Fingers tighten an M6 × 22 hexagon bolt against a laboratory stand rod, usually with 0.5 N m and at worst with 2 N m, and the bolt needs a grip. Its head is 10 mm across flats and 4 mm high, and at least 18.5 mm of the shank must stay free behind the grip to reach the thinnest rod. Expect splashes of water and ethanol, and 30,000 pieces a year.

The grip must pass 2 N m into a hexagon head and never come off it. Moulding PP-GF30 round the head does both, since the flats carry the torque and plastic lies in front of the head and behind it. No pressing or gluing follows.

Two wings make the knob 35 mm long. Their round ends are 26.4 mm apart between centres, so the worst torque asks for 2000/26.4 = 76 N on each wing.

Behind the head lies 2 mm of plastic, which leaves 20 mm of shank free. In front lies 3.5 mm. The 14.5 mm hub leaves roughly 1.4 mm at the thinnest hexagon corners.

The wings are cored from the rear to a 2 mm front wall, to avoid thick sections that would sink. Walls have 1 degree of draft, and the front edges are rounded to 2 mm for the fingers.

CAD program (FreeCAD, mm):

```python
"""Wing knob."""

import math

import FreeCAD as App
import Part
from FreeCAD import Vector

PIN_DRAFT = 1
EDGE = 0.5
KNOB_L, KNOB_H, KNOB_HUB, KNOB_R, WING_D, NECK, KNOB_WALL = 35, 9.5, 14.5, 2, 8.6, 7, 2
STUD_D = 6
STUD_L = 22
STUD_POINT = 0.6
HEAD_AF = 10
HEAD_H = 4
STUD_PLACE = App.Placement(
    Vector(0, 0, KNOB_H - KNOB_WALL),
    App.Rotation(Vector(1, 0, 0), 180) * App.Rotation(Vector(0, 0, 1), 90),
)


def drafted(outline, start, end, angle):
    """A prism on a plan outline, from height start to height end, that narrows on its way."""
    inset = abs(end - start) * math.tan(math.radians(angle))
    return Part.makeLoft([outline(start, 0), outline(end, inset)], True, True)


def arc_about(centre, start, end):
    """The short arc from start to end around centre."""
    way = ((start + end) * 0.5 - centre).normalize()
    return Part.Arc(start, centre + way * (start - centre).Length, end).toShape()


def plan(z, inset):
    """The knob's outline at height z, moved inwards by inset."""
    hub = KNOB_HUB / 2 - inset
    wing = WING_D / 2 - inset
    neck = NECK / 2 - inset
    r = 5 + inset
    wing_y = (KNOB_L - WING_D) / 2

    # centres of the neck fillets, and where they touch the hub and the wing
    x = neck + r
    y1 = math.sqrt((hub + r) ** 2 - x ** 2)
    y2 = wing_y - math.sqrt((wing + r) ** 2 - x ** 2)
    hub_x, hub_y = x * hub / (hub + r), y1 * hub / (hub + r)
    tip_x, tip_y = x * wing / (wing + r), wing_y + (y2 - wing_y) * wing / (wing + r)

    edges = []
    for side in (1, -1):
        def p(px, py):
            return Vector(side * px, side * py, z)

        edges += [
            Part.Arc(p(hub_x, -hub_y), p(hub, 0), p(hub_x, hub_y)).toShape(),
            arc_about(p(x, y1), p(hub_x, hub_y), p(neck, y1)),
            Part.LineSegment(p(neck, y1), p(neck, y2)).toShape(),
            arc_about(p(x, y2), p(neck, y2), p(tip_x, tip_y)),
            Part.Arc(p(tip_x, tip_y), p(0, wing_y + wing), p(-tip_x, tip_y)).toShape(),
            arc_about(p(-x, y2), p(-tip_x, tip_y), p(-neck, y2)),
            Part.LineSegment(p(-neck, y2), p(-neck, y1)).toShape(),
            arc_about(p(-x, y1), p(-neck, y1), p(-hub_x, hub_y)),
        ]
    return Part.Wire(edges)


def pocket_plan(z, inset):
    """The outline of the pocket in the +y wing at height z, moved inwards by inset."""
    length = (KNOB_L - KNOB_HUB) / 2 - KNOB_WALL
    width = WING_D - 2 * KNOB_WALL - 1
    middle = ((KNOB_L + KNOB_HUB) / 2 - KNOB_WALL) / 2
    low = middle - (length - width) / 2
    high = middle + (length - width) / 2
    r = width / 2 - inset
    return Part.Wire([
        Part.LineSegment(Vector(r, low, z), Vector(r, high, z)).toShape(),
        Part.Arc(Vector(r, high, z), Vector(0, high + r, z), Vector(-r, high, z)).toShape(),
        Part.LineSegment(Vector(-r, high, z), Vector(-r, low, z)).toShape(),
        Part.Arc(Vector(-r, low, z), Vector(0, low - r, z), Vector(r, low, z)).toShape(),
    ])


def make_stud():
    corner = HEAD_AF / 2 / math.cos(math.radians(30))
    points = [
        Vector(corner * math.cos(math.radians(60 * i)), corner * math.sin(math.radians(60 * i)), 0)
        for i in range(6)
    ]
    head = Part.Face(Part.makePolygon(points + points[:1])).extrude(Vector(0, 0, HEAD_H))
    shank = Part.makeCylinder(STUD_D / 2, STUD_L, Vector(0, 0, -STUD_L))
    stud = head.fuse(shank).removeSplitter()
    return stud.makeChamfer(STUD_POINT, [e for e in stud.Edges if e.CenterOfMass.z < -STUD_L + 0.01])


knob = drafted(plan, KNOB_H, 0, PIN_DRAFT)
knob = knob.makeFillet(KNOB_R, [e for e in knob.Edges if e.CenterOfMass.z < 0.01])
pocket = drafted(pocket_plan, KNOB_H, KNOB_WALL, PIN_DRAFT)
knob = knob.cut(pocket).cut(pocket.rotated(Vector(0, 0, 0), Vector(0, 0, 1), 180))
knob = knob.makeFillet(EDGE, [e for e in knob.Edges if abs(e.CenterOfMass.z - KNOB_WALL) < 0.01])
knob = knob.cut(make_stud().transformed(STUD_PLACE.toMatrix()))

result = knob
Part.show(result)
```
